- Holds a proximity switch beside a moving slide block, looking up at a fixed target.
- Datum: top edge of the block's side face, at the middle of that face; "out" is away from the face.
- Block: two M3 threads in the side face, 5 mm below the edge, 9 mm apart. Cap screws, heads 3 mm high.
- Switch: M8 barrel pointing up, axis 10.5 mm out. Its cap, 11 mm across and 7 mm high, bears from below at 2 mm above the edge. A thin nut, 13 mm across flats, locks it from above.
- Switch weighs 9 g; the slide moves up to 6 mm at every weld, once in 3 s.
- Indoor air.
- 4,000 a year.

With only 9 g to hold, 1 mm sheet does it: DC01, laser cut, bent once, tumbled and blackened. A milled block would need more metal and time for the same two faces.

One leg lies on the block's side, reaching 9 mm down, with two 3.4 mm holes. The other stands out at a height of 2 mm and has an 8.5 mm hole for the barrel. It is 17 mm wide and reaches 18.5 mm out, so the nut, 15 mm over its corners, bears on sheet all round.

The bend has a 1 mm inside radius, equal to the sheet. Its outside ends 2 mm from the block, and the nut's corner comes no nearer than 3 mm, so the nut always sits on the flat. The cap hangs in the angle under the shelf and passes the screw heads with about 1 mm to spare.

The part in FreeCAD (millimetres):

```python
"""Sensor bracket. Carries the stroke switch on the slide block."""

import math

import FreeCAD as App
import Part
from FreeCAD import Vector

CLEARANCE = {2: 2.4, 3: 3.4, 4: 4.5, 5: 5.5, 6: 6.6, 8: 8.5}
SENSOR_AT = (24, -34)
SLIDE = (27, 17, 23)
BRACKET = (17, 18.5, 9, 1)
BRACKET_RISE = 2
BRACKET_SCREW = 4.5
BRACKET_SCREW_AT = 18
SWITCH = (8, 20)

(width, reach, drop, sheet), rise = BRACKET, BRACKET_RISE


def point(y, z):
    return Vector(-width / 2, y, z)


def bend(radius):
    middle = radius * math.sqrt(0.5)
    y, z = -2 * sheet, rise - sheet
    return Part.Arc(point(y + radius, z), point(y + middle, z + middle), point(y, z + radius)).toShape()


section = Part.Wire([
    Part.makeLine(point(0, -drop), point(0, rise - sheet)),
    bend(2 * sheet),
    Part.makeLine(point(-2 * sheet, rise + sheet), point(-reach, rise + sheet)),
    Part.makeLine(point(-reach, rise + sheet), point(-reach, rise)),
    Part.makeLine(point(-reach, rise), point(-2 * sheet, rise)),
    bend(sheet),
    Part.makeLine(point(-sheet, rise - sheet), point(-sheet, -drop)),
    Part.makeLine(point(-sheet, -drop), point(0, -drop)),
])
bracket = Part.Face(section).extrude(Vector(width, 0, 0))

holes = [
    Part.makeCylinder(
        CLEARANCE[3] / 2,
        3 * sheet,
        Vector(side * BRACKET_SCREW, -2 * sheet, BRACKET_SCREW_AT - SLIDE[2]),
        Vector(0, 1, 0),
    )
    for side in (-1, 1)
]
holes.append(Part.makeCylinder(
    CLEARANCE[SWITCH[0]] / 2,
    3 * sheet,
    Vector(0, SLIDE[0] / 2 - SENSOR_AT[0], rise - sheet),
))

result = bracket.cut(holes)
Part.show(result)
```
